Under the auger of a dredging head, a gap is left between the front skid and the trough. Silt from the bed should come up through it, but no stone that could jam what follows.

- The gap is 31.2 mm fore and aft, between the skid's upper rear edge and the trough's lip, and 816 mm across the head.
- The trough's lip lies 95 mm from the auger's axis, the skid's edge 106 mm. The auger is 146 mm in diameter.
- The tightest clearance further on, in auger and pump, is 20 mm.
- The skid is 6 mm thick and the trough 4 mm. Over the middle 220 mm, the 4 mm floor of a suction duct takes the trough's place.

Sand and stones scrape along the part whenever the robot drives, and it has to tie skid and trough together. One per robot, 60 a year.

The smallest clearance behind this part is 20 mm, so I make the openings 18 mm wide. A long stone can then pass endways, but nothing thicker than 18 mm gets in.

The grate is one flat strip, 816 x 31.2 mm, laser-cut from 6 mm wear steel of 450 HB, the skid's thickness. It is welded along its edges. Its top lies on the line between the two neighbours, which leaves 22 mm under the flights.

Fifteen slots, 44 mm long across the head, stand at 54 mm pitch. The 10 mm bars between them run fore and aft and tie skid to trough. Front and rear keep 6.6 mm of metal each for the welds, and each end 8 mm. Slot corners have a 4 mm radius, so cracks have no sharp corner to start from.

The part in build123d (millimetres):

```python
"""Floor grate."""

import functools
import math
from build123d import *

SHEET = 4  # thickness of the trough and of the duct's floor
NAPE = (100, 96)
TOE = (-2, -162)
CHIN = (-41, -158)
HOOD_BACK = NAPE[0]
SLOT_W = 18
SLOT_L = 44
AUGER_Y = 7
AUGER_Z = -50
TROUGH_FACET = 25
TROUGH_FACETS = 3
TROUGH_LIP = 8
TROUGH_X = 408
SKID_T = 6
GRATE_SLOTS, GRATE_PITCH = 15, 54
piece = functools.cache


def point(place, *local):
    return (place * Pos(*local)).position


def slope(a, b):
    """The plane that runs across the robot from (y, z) a to b: x across, y from a to b."""
    return Plane(origin=(0, *a), x_dir=(1, 0, 0), z_dir=(0, a[1] - b[1], b[0] - a[0]))


TROUGH_R = HOOD_BACK - AUGER_Y


def under_auger(angle, radius, onward=0):
    """The (y, z) point at that angle down from the auger's back, and so far onward along the tangent."""
    at = Vector(AUGER_Y, AUGER_Z) + Vector(radius, -onward).rotate(Axis.Z, -angle)
    return at.X, at.Y


SKID = slope(TOE, CHIN).location * Pos(0, SHEET)
GRATE_EDGES = tuple(point(SKID, 0, 0, -SKID_T))[1:], under_auger(TROUGH_FACET * TROUGH_FACETS, TROUGH_R + SHEET / 2, TROUGH_LIP + 0.3)
GRATE_L = math.dist(*GRATE_EDGES)


@piece
def make_floor_grate():
    """Between skid and trough the bed comes up to the auger, through slots.
    Drawn flat: y runs from the skid's edge to the trough's lip, and the top lies at z = 0"""
    with BuildPart() as grate:
        with BuildSketch():
            with Locations((0, GRATE_L / 2)):
                Rectangle(2 * TROUGH_X, GRATE_L)
                with GridLocations(GRATE_PITCH, 0, GRATE_SLOTS, 1):
                    RectangleRounded(SLOT_L, SLOT_W, 4, mode=Mode.SUBTRACT)
        extrude(amount=-SKID_T)
    return grate.part


result = make_floor_grate()
```
